Please design the cross member that takes the bolts of a robot's lift column. Two sit in each station's welded base, one in front of the column and one behind, so 600 a year.

Measure from the column's axis and down from the underside of the deck.
- It is welded between two beams whose inner faces are 390 mm apart, and supports the deck.
- Four M12 column bolts come down through the deck at 219 mm from the axis, 70 and 100 mm either side of the middle.
- A belt drive hangs between the two members, down to 75.5 mm. A flat cover closes it from below, with M5 screws 254 mm from the axis, 150 mm either side.
- On the front one, an air receiver bolts to the outer side, 260 mm from the axis: two M6, 165 mm either side, 66 mm down.
- A motor reaches out to 198 mm with its belt fully tensioned.

Worst load: 4.2 kN, up or down, at mid-length. Indoors.

One angle does three jobs: its flat leg takes the column bolts, and its upright leg stiffens it and walls in the belt. It is S235, 80 x 60 x 12. Angle isn't rolled in that size, so it is sawn to 390 mm from 100 x 75 x 12, and its legs are milled down to 80 and 60 mm. The rolled fillet in its inner corner stays, as nothing sits there.

- **Flat leg:** 12 mm gives each M12 bolt one diameter of thread. It ends 200 mm from the axis, 2 mm clear of the motor at its outermost.
- **Upright leg:** 80 mm deep, so the cover passes 4.5 mm under the belt drive. Its lower edge is thick enough for M5 threads, 11 mm deep.
- **Strength:** 4.2 kN at the middle of 390 mm makes 410 N m. At the edge of the upright leg that is 23 MPa.

Both members get the receiver's M6 threads, so there is only one part to stock. All threads are tapped after the base is welded, because welding would pull the bolt pattern out of place.

The model, in CadQuery:

```python
"""Bearer."""

import cadquery as cq

PITCH = {3: 0.5, 4: 0.7, 5: 0.8, 6: 1, 8: 1.25, 10: 1.5, 12: 1.75, 20: 2.5}
TAP_DRILL = {3: 2.5, 4: 3.3, 5: 4.2, 6: 5, 8: 6.8, 10: 8.5, 12: 10.2, 20: 17.5}
DECK_Z = 250
DECK_T = 4
BEAM_W = 180
BEAM_TOP = DECK_Z - DECK_T
RAIL_Y = 285
SPAN = 2 * RAIL_Y - BEAM_W
BEARER_W, BEARER_H, BEARER_T, BEARER_X = 60, 80, 12, 260
GUARD_SCREW_Y = 150
RECEIVER_Z, RECEIVER_SCREW_Y = 180, 165
COLUMN_BOLTS = [(x, y) for x in (-219, 219) for y in (-100, -70, 70, 100)]

RECEIVER_SCREWS = [(side * RECEIVER_SCREW_Y, 0) for side in (-1, 1)]
GUARD_SCREWS = [(BEARER_T / 2, -GUARD_SCREW_Y), (BEARER_T / 2, GUARD_SCREW_Y)]


def make_bearer():
    """An angle under the column's bolts, drawn upside down: z runs down from the deck's underside, and x from the outer face, 260 from the column's axis, toward that axis."""
    return (
        cq.Workplane("XZ")
        .polyline([(0, 0), (BEARER_W, 0), (BEARER_W, BEARER_T), (BEARER_T, BEARER_T), (BEARER_T, BEARER_H), (0, BEARER_H)])
        .close()
        .extrude(SPAN / 2, both=True)
        # column bolts
        .copyWorkplane(cq.Workplane("XY", origin=(0, 0, BEARER_T)))
        .pushPoints([(BEARER_X - x, y) for x, y in COLUMN_BOLTS if x > 0])
        .hole(12, BEARER_T)
        # guard screws, with the tap drill running deeper than the thread
        .copyWorkplane(cq.Workplane("XY", origin=(0, 0, BEARER_H)))
        .pushPoints(GUARD_SCREWS)
        .hole(5, 11)
        .copyWorkplane(cq.Workplane("XY", origin=(0, 0, BEARER_H)))
        .pushPoints(GUARD_SCREWS)
        .hole(TAP_DRILL[5], 11 + 2 * PITCH[5])
        # receiver screws
        .copyWorkplane(cq.Workplane("YZ", origin=(BEARER_T, 0, BEAM_TOP - RECEIVER_Z)))
        .pushPoints(RECEIVER_SCREWS)
        .hole(6, BEARER_T)
    )


result = make_bearer()
```
